This shell guides and shields one optical module on a network card, in 0 to 55 °C air; 200,000 are needed a year. Measured from the mouth (y), centre line (x) and board top (z), it leaves 14.0 x 8.95 mm clear above z = 0.5, ends at y = 48.8, and covers a connector 11.2 wide and 5.4 high from y = 38.4 to 47.6. It enters plated holes through the 1.57 mm board, of 1.05 at x = -7.125 (y = 11.575 and every 10 to 41.575) and x = 7.125 (16.575 to 46.575), and of 0.95 at x = ±7.125 (y = 34.375, 39.075, 44.075) and y = 48.675 (x = 0, ±4.8); a separate floor with a 5 mm wide latch laps outside its walls from y = 8.2 to 30, with 2.1 mm windows at y = 11 and 27 from z = 2.2 to 3.77, and passes on a 90 N pull, while a spring's 2 x 0.2 mm tabs push rearward on each wall with 8 N at y = 48.0, z = 7.45.

Thin walls, many legs and 200,000 a year point to a progressive die. I use nickel silver strip, 0.25 mm, nickel plated: it is stiff when hard and conducts to the board's ground.

Roof, walls and rear wall fold from one blank. The legs lie in the plane of the walls, so they need no bends of their own. Each is 0.12 mm wider than its hole at the belly, where an eye lets it close, and 0.25 mm narrower at neck and nose, so it finds the hole easily. Shoulders set the 0.25 mm stand-off.

At the mouth the walls turn in as wings, 8 mm long, and leave 6 mm between them for the latch. Behind them, four clasps 2 mm wide are lanced outward by 0.3 mm to catch the floor's windows; their sides take the pull. The rear wall wraps both corners up to z = 5.8, which covers the lower part of the seams. Slots of 0.35 x 2.15 mm take the spring's tabs. Mouth and roof holes are brushed to R0.1.

CAD program (FreeCAD, mm):

```python
"""Cage."""

import FreeCAD as App
import Part
from FreeCAD import Vector
from math import cos, radians, sin, tan

CAGE_W, CAGE_H, CAGE_L, CAGE_T, CAGE_R, STANDOFF = 14, 8.95, 48.8, 0.25, 0.25, 0.25
CAGE_BEND, CAGE_TOP = CAGE_R + CAGE_T, STANDOFF + CAGE_H + 2 * CAGE_T
WALL_X, WALL_LOW, WALL_END, REAR_Y = (CAGE_W + CAGE_T) / 2, STANDOFF + CAGE_BEND, CAGE_L - CAGE_BEND, CAGE_L - CAGE_T / 2
WING_X, WING_L = 3, 8  # at the mouth the walls turn in under the module
LAP_Y = (WING_L + 0.2, 30)
LAP_X = WALL_X + CAGE_T
REAR_LAP_L, REAR_LAP_TOP = 2.5, 5.8  # the rear wall wraps both corners
LEG_HOLE, GROUND_HOLE = 1.05, 0.95  # SFP+ host pattern, without the three floor pins
GROUND_LEGS = [(REAR_Y - back, GROUND_HOLE) for back in (4.6, 9.6, 14.3)]
SIDE_LEGS = {side: [(REAR_Y - last - 10 * i, LEG_HOLE) for i in range(4)] + GROUND_LEGS for side, last in ((-1, 7.1), (1, 2.1))}
REAR_LEGS = [(x, GROUND_HOLE) for x in (-4.8, 0, 4.8)]
LEG_OVER, LEG_UNDER, LEG_BEAM = 0.12, 0.25, 0.27  # eye-of-needle legs: over the hole at the belly, under it at neck and nose
LEG_BELLY = (0.6, 1)
LEG_NOSE = 1.8
LEG_L = 2.4
LEG_TIP = 0.4
LEG_SHOULDER = 1.8
CLASP_Y, CLASP_Z, CLASP_W, CLASP_L, CLASP_RISE = (11, 27), 2.2, 2, 1.5, 12  # lanced from the walls, they lock the floor's laps
CAGE_EDGE = 0.1  # the mouth and the roof's holes are brushed round, as far as the strip allows
ROOF_HOLE = 2
ROOF_HOLES = [(x, 12.2 + 4.4 * row) for row in range(8) for x in ((-4, 4) if row % 2 else (0,))]
EJECTOR_Y = 46.3
EJECTOR_Z = 7.45
EJECTOR_T = 0.2
EJECTOR_KNEE = 3.5
EJECTOR_ANGLE = 22
EJECTOR_SLOT = (0.35, 2.15)


def outline(corners):
    """A polygon."""
    points = [Vector(a, b, 0) for a, b in corners]
    return Part.Face(Part.makePolygon(points + points[:1]))


def strip(path, thickness, radius):
    """The section of bent sheet, from its middle line and inside radius."""
    start, knee, end = (Vector(a, b, 0) for a, b in path)
    u, v = (knee - start).normalize(), (end - knee).normalize()
    m, n = (Vector(-d.y, d.x, 0) * (thickness / 2) for d in (u, v))
    half_turn = u.getAngle(v) / 2
    setback = (radius + thickness / 2) * tan(half_turn)
    p, q = knee - u * setback, knee + v * setback
    outward = (u - v).normalize()
    centre = knee - outward * ((radius + thickness / 2) / cos(half_turn))

    def bend(a, b):
        return Part.Arc(a, centre + outward * (a - centre).Length, b).toShape()

    return Part.Face(Part.Wire([
        Part.makeLine(start + m, p + m),
        bend(p + m, q + n),
        Part.makeLine(q + n, end + n),
        Part.makeLine(end + n, end - n),
        Part.makeLine(end - n, q - n),
        bend(q - n, p - m),
        Part.makeLine(p - m, start - m),
        Part.makeLine(start - m, start + m),
    ]))


def span(a0, a1, b0, b1):
    return [(a0, b0), (a1, b0), (a1, b1), (a0, b1)]


def mirrored(half, about=0):
    """An outline from the corners of its right half."""
    return [(about + side * a, b) for side in (1, -1) for a, b in half[::side]]


def prism(section, axis, start, end):
    """Extrudes a section drawn in (y, z), (x, z) or (x, y) along the third axis."""
    base = {
        "x": App.Placement(Vector(start, 0, 0), App.Rotation(Vector(1, 1, 1), 120)),
        "y": App.Placement(Vector(0, end, 0), App.Rotation(Vector(1, 0, 0), 90)),  # its normal is -y
        "z": App.Placement(Vector(0, 0, start), App.Rotation()),
    }[axis]
    section.Placement = base
    return section.extrude(base.Rotation.multVec(Vector(0, 0, end - start)))


def polar(r, angle):
    return Vector(r * cos(radians(angle)), r * sin(radians(angle)), 0)


def elbow(centre, angle, radius, thickness):
    """The section of a square bend: a quarter ring from that angle on."""
    outer = radius + thickness
    middle = Vector(centre[0], centre[1], 0)
    a0, a1, a2 = (middle + polar(radius, angle + turn) for turn in (0, 45, 90))
    b0, b1, b2 = (middle + polar(outer, angle + turn) for turn in (0, 45, 90))
    return Part.Face(Part.Wire([
        Part.makeLine(a0, b0),
        Part.Arc(b0, b1, b2).toShape(),
        Part.makeLine(b2, a2),
        Part.Arc(a2, a1, a0).toShape(),
    ]))


def leg_corners(at, hole):
    """A press-fit leg with its stand-off shoulder, along its wall and up. Only the belly, where the eye lets it close, is wider than the hole."""
    belly, neck = (hole + LEG_OVER) / 2, (hole - LEG_UNDER) / 2
    return mirrored([(LEG_SHOULDER / 2, WALL_LOW), (LEG_SHOULDER / 2, 0), (neck, 0), *[(belly, -z) for z in LEG_BELLY], (neck, -LEG_NOSE), (LEG_TIP / 2, -LEG_L)], at)


def eye_corners(at, hole):
    """The eye runs from the shoulder into the nose."""
    belly, end = (hole + LEG_OVER) / 2 - LEG_BEAM, CAGE_T / 2
    return mirrored([(end, 0.1), *[(belly, -z) for z in LEG_BELLY], (end, -LEG_NOSE)], at)


def legged_wall(corners, legs, axis, start, end):
    wall = prism(outline(corners), axis, start, end)
    for leg in legs:
        wall = wall.fuse(prism(outline(leg_corners(*leg)), axis, start, end))
        wall = wall.cut(prism(outline(eye_corners(*leg)), axis, start, end))
    return wall.removeSplitter()


def ejector_y(x):
    """The middle line of the kick-out spring's leg."""
    return EJECTOR_Y + EJECTOR_T / 2 + (x - EJECTOR_KNEE) * tan(radians(EJECTOR_ANGLE))


ROOF_X, WALL_TOP, FLOOR_X, FLOOR_Z = CAGE_W / 2 - CAGE_R, CAGE_TOP - CAGE_BEND, LAP_X - CAGE_T / 2 - CAGE_R, STANDOFF + CAGE_T / 2
SIDE_WALL = [(0, WALL_LOW), (LAP_Y[1] + 0.2, WALL_LOW), (LAP_Y[1] + 0.2, STANDOFF), (WALL_END, STANDOFF), (WALL_END, REAR_LAP_TOP + 0.2),
             (WALL_END + 0.15, REAR_LAP_TOP + 0.2), (WALL_END + 0.15, WALL_TOP), (0, WALL_TOP)]
REAR_WALL = span(-FLOOR_X, FLOOR_X, STANDOFF, WALL_TOP)
SEAT_Y = ejector_y(WALL_X + CAGE_T / 2) + EJECTOR_T / 2 / cos(radians(EJECTOR_ANGLE))
EJECTOR_SEAT = span(SEAT_Y - EJECTOR_SLOT[0], SEAT_Y, EJECTOR_Z - EJECTOR_SLOT[1] / 2, EJECTOR_Z + EJECTOR_SLOT[1] / 2)
CLASPS = [(y - CLASP_W / 2, y + CLASP_W / 2) for y in CLASP_Y]
CLASP_TIP = Vector(WALL_X, CLASP_Z, 0) + polar(CLASP_L, 90 - CLASP_RISE)

t, r = CAGE_T, CAGE_R
cage = Part.makeBox(2 * ROOF_X, WALL_END, t, Vector(-ROOF_X, 0, CAGE_TOP - t))
for x, y in ROOF_HOLES:
    cage = cage.cut(Part.makeCylinder(ROOF_HOLE / 2, t, Vector(x, y, CAGE_TOP - t)))
cage = cage.fuse(prism(elbow((WALL_END, WALL_TOP), 0, r, t), "x", -ROOF_X, ROOF_X))
cage = cage.fuse(legged_wall(REAR_WALL, REAR_LEGS, "y", CAGE_L - t, CAGE_L))
for side, legs in SIDE_LEGS.items():
    inner, outer = side * WALL_X - t / 2, side * WALL_X + t / 2
    wall = legged_wall(SIDE_WALL, legs, "x", inner, outer).cut(prism(outline(EJECTOR_SEAT), "x", inner, outer))
    wing = strip([(side * WALL_X, WALL_TOP), (side * WALL_X, FLOOR_Z), (side * WING_X, FLOOR_Z)], t, r)
    lap = strip([(side * ROOF_X, REAR_Y), (side * LAP_X, REAR_Y), (side * LAP_X, WALL_END - REAR_LAP_L)], t, r)
    cage = (
        cage.fuse(prism(elbow((side * ROOF_X, WALL_TOP), 45 - side * 45, r, t), "y", 0, WALL_END))
        .fuse(wall)
        .fuse(prism(wing, "y", 0, WING_L))
        .fuse(prism(lap, "z", STANDOFF, REAR_LAP_TOP))
        .removeSplitter()
    )
    for ends in CLASPS:  # the lap rides up the slope, and its window drops over the tip
        clasp = strip([(side * WALL_X, CLASP_Z - t), (side * WALL_X, CLASP_Z), (side * CLASP_TIP.x, CLASP_TIP.y)], t, r)
        cage = cage.cut(prism(outline(span(*ends, CLASP_Z, CLASP_Z + CLASP_L)), "x", side * ROOF_X, side * LAP_X))
        cage = cage.fuse(prism(clasp, "y", *ends))
cage = cage.removeSplitter()

# the mouth's edges along the two skins, without the short ends of the wings
mouth = [edge for edge in cage.Edges if all(abs(v.Y) < 1e-5 for v in edge.Vertexes) and abs(edge.Length - t) > 0.001]
holes = [edge for edge in cage.Edges if isinstance(edge.Curve, Part.Circle) and all(abs(v.Z - CAGE_TOP) < 1e-5 for v in edge.Vertexes)]
result = cage.makeFillet(CAGE_EDGE, mouth + holes)
Part.show(result)
```
